At one end of an 85 × 82 mm slide body, a block must carry the belt's shaft and pulley. Measure from the body's end face, underside and middle plane. The shaft crosses at 54 mm, 43 mm high. Its bearings are 40 × 12 mm, 23 to 35 mm near side, and 42 × 12 mm, 27 to 39 mm far side, loaded with 2.3 and 1.4 kN. The pulley's edge rings are 68 mm across, and its screw heads reach up to 19 mm from the middle. Round the shaft, covers have screws at ±34/±21, M4 near and M6 far, and two M4 far at 20/−21.5 and −20/21.5, plus toward the body. The body offers M5 threads at ±35/75 and ±30/12 and 4 mm dowels at ±31/20.5. Two M4 buffers sit at ±26.5/60; two M3 screws clamp a strip on top, 8 mm out at ±17. Nuts must still slide into the body's slots: on each side M5 at 18 mm and M3 at 54 and 63.5 mm high, and underneath M5 at ±22.5 mm. Yearly need: 500.

I mill it from a sawn 6061-T6 block, 100 mm long. At 500 a year a casting would need a pattern and then the same boring.

The pocket is 44 × 72 mm and 90 mm deep, open to the body. It clears the edge rings by 2 mm above, below and at the end. Its 8.5 mm corners admit a cutter up to 17 mm thick, stiff enough to reach 90 mm. The side walls are then 20.5 mm thick and hold each 12 mm bearing fully. Both seats are through bores, cut from one side in one set-up so that they line up.

The four M5 screws sit in deep counterbores with 42 mm of metal under their heads, so they need not be as long as the block. One dowel seat is round and the other a 5 mm slot, which forgives their spacing. Notches 11 mm long at the body's face let the nuts in.

CAD program (CadQuery, mm):

```python
"""Drive block. It stands turned half round: +Y, called FAR here, is the brief's near side, and x runs outward from the body's end face."""

from math import radians, tan
import cadquery as cq

BODY_W, BODY_H = 85, 82
SIDE_Y = BODY_W / 2
DRIVE_L = 100
AXIS_Z, DRIVE_X = 43, 46
LEAD_IN = 0.5
PITCH = {3: 0.5, 4: 0.7, 5: 0.8, 6: 1, 10: 1.5}
CLEAR = {3: 3.4, 4: 4.5, 5: 5.5, 6: 6.6}
POINT = tan(radians(59))
DOWEL_DEPTH = 6.5
DOWEL_PILOT = 3.9
DOWEL_EASY = 4.03
DOWEL_SLOT = 5
BEARING_D = 42
NEAR_BEARING_D = 40
BIG_SLOT = (5.5, 2.5, 10, 6.5)  # T-slot for M5 square nuts: opening, lip, width, depth
SMALL_SLOT = (3.4, 1.7, 6.5, 4.2)  # T-slot for M3 square nuts
BIG_SLOT_Z, SMALL_SLOT_ZS = 18, (54, 63.5)
FOOT_SLOT_Y = 22.5
TIES = [(s * y, z) for y, z in ((35, 75), (30, 12)) for s in (-1, 1)]  # screws into the body's end
TIE_CBORE = 10
TIE_GRIP = 42
END_DOWELS = [(s * 31, 20.5) for s in (-1, 1)]
REBATE_W, REBATE_H, ENTRY_L = 4, 1, 11
POCKET_W, POCKET_H, POCKET_DEEP, POCKET_R = 44, 72, 90, 8.5
BUFFER_TAP = 9.5
BUFFER_Y = 26.5
BUFFER_Z = 60
COVER_HOLES = [(s * 34, t * 21) for s in (-1, 1) for t in (-1, 1)]
COVER_TAP = 7.5
PLATE_TAP = 12.5
SPACER_SCREWS = [(s * 20, -s * 21.5) for s in (-1, 1)]
SPACER_TAP = 8
CLAMP_X = 8
CLAMP_Y = 17
FAR = (0, 1, 0)
NEAR = (0, -1, 0)
BOTH = (-1, 1)


def turned(points):
    """A cutter turned about Z from its half profile; it hangs below the origin."""
    return cq.Workplane("XZ").polyline(points).close().revolve(360, (0, 0), (0, 1)).val()


def drilled(d, depth, pilot, pilot_depth):
    """A bore that ends in a deeper pilot hole with a drill point."""
    return turned([
        (0, 0),
        (d / 2, 0),
        (d / 2, -depth),
        (pilot / 2, -depth),
        (pilot / 2, -pilot_depth),
        (0, -pilot_depth - pilot / 2 / POINT),
    ])


def tap_drill_depth(m, depth):
    return depth + 2.5 * PITCH[m]


def tap(m, depth):
    return drilled(m, depth, m - PITCH[m], tap_drill_depth(m, depth))


def dowel_hole(d):
    return drilled(d, DOWEL_DEPTH, DOWEL_PILOT, DOWEL_DEPTH + 1)


def bearing_seat(d, size=LEAD_IN):
    return turned([(0, 0), (d / 2 + size, 0), (d / 2, -size), (d / 2, -SIDE_Y), (0, -SIDE_Y)])


def sink(body, face, points, cutter):
    """Cuts the cutter into the body at points on a face."""
    return body.copyWorkplane(face).pushPoints(points).cutEach(lambda loc: cutter.moved(loc), True)


NUT_ENTRIES = [(BIG_SLOT_Z, *BIG_SLOT[2:]), *((z, *SMALL_SLOT[2:]) for z in SMALL_SLOT_ZS)]


def end_block(length):
    """The block without its shaft bores and cover screws. The face at x = 0 meets the body."""
    body = cq.Workplane("XY").box(length, BODY_W, BODY_H, centered=(False, True, False))
    body = body.cut(
        cq.Workplane("XY", origin=(length / 2, 0, BODY_H))
        .pushPoints([(0, s * SIDE_Y) for s in BOTH])
        .box(length, 2 * REBATE_W, 2 * REBATE_H)
    )
    body = body.cut(
        cq.Workplane("YZ", origin=(0, 0, AXIS_Z))
        .rect(POCKET_W, POCKET_H)
        .extrude(POCKET_DEEP)
        .edges("|X")
        .fillet(POCKET_R)
    )
    for z, width, depth in NUT_ENTRIES:
        for s in BOTH:
            body = body.cut(
                cq.Workplane("XZ", origin=(0, s * SIDE_Y, z))
                .slot2D(2 * ENTRY_L, width)
                .extrude(depth, both=True)
            )
    body = body.cut(  # for the nuts that hold the axis down
        cq.Workplane("XY")
        .pushPoints([(0, s * FOOT_SLOT_Y) for s in BOTH])
        .slot2D(2 * ENTRY_L, BIG_SLOT[2])
        .extrude(BIG_SLOT[3])
    )
    body = (
        body.copyWorkplane(cq.Workplane("YZ", origin=(length, 0, 0)))
        .pushPoints(TIES)
        .cboreHole(CLEAR[5], TIE_CBORE, length - TIE_GRIP)
    )

    # A round seat for one dowel, and a slot for the other, along the axis on which they lie farthest apart.
    end = cq.Workplane("ZY")  # local x is Z, local y is Y
    first, second = END_DOWELS
    body = sink(body, end, [(first[1], first[0])], dowel_hole(DOWEL_EASY))
    body = body.cut(
        cq.Workplane("YZ").center(*second).slot2D(DOWEL_SLOT, DOWEL_EASY).extrude(DOWEL_DEPTH)
    )
    body = sink(body, end, [(BUFFER_Z, s * BUFFER_Y) for s in BOTH], tap(4, BUFFER_TAP))
    return (
        body.copyWorkplane(cq.Workplane("XY", origin=(0, 0, BODY_H)))
        .pushPoints([(CLAMP_X, s * CLAMP_Y) for s in BOTH])
        .hole(3, POCKET_R)
    )


axis_x = DRIVE_L - DRIVE_X
block = end_block(DRIVE_L)
for way, d, m, depth in ((FAR, NEAR_BEARING_D, 4, COVER_TAP), (NEAR, BEARING_D, 6, PLATE_TAP)):
    side = cq.Workplane(cq.Plane((axis_x, way[1] * SIDE_Y, AXIS_Z), (1, 0, 0), way))
    block = sink(block, side, [(0, 0)], bearing_seat(d))
    block = sink(block, side, COVER_HOLES, tap(m, depth))
near_side = cq.Workplane("XZ", origin=(axis_x, -SIDE_Y, AXIS_Z))
block = sink(block, near_side, [(-x, z) for x, z in SPACER_SCREWS], tap(4, SPACER_TAP))

result = block
```
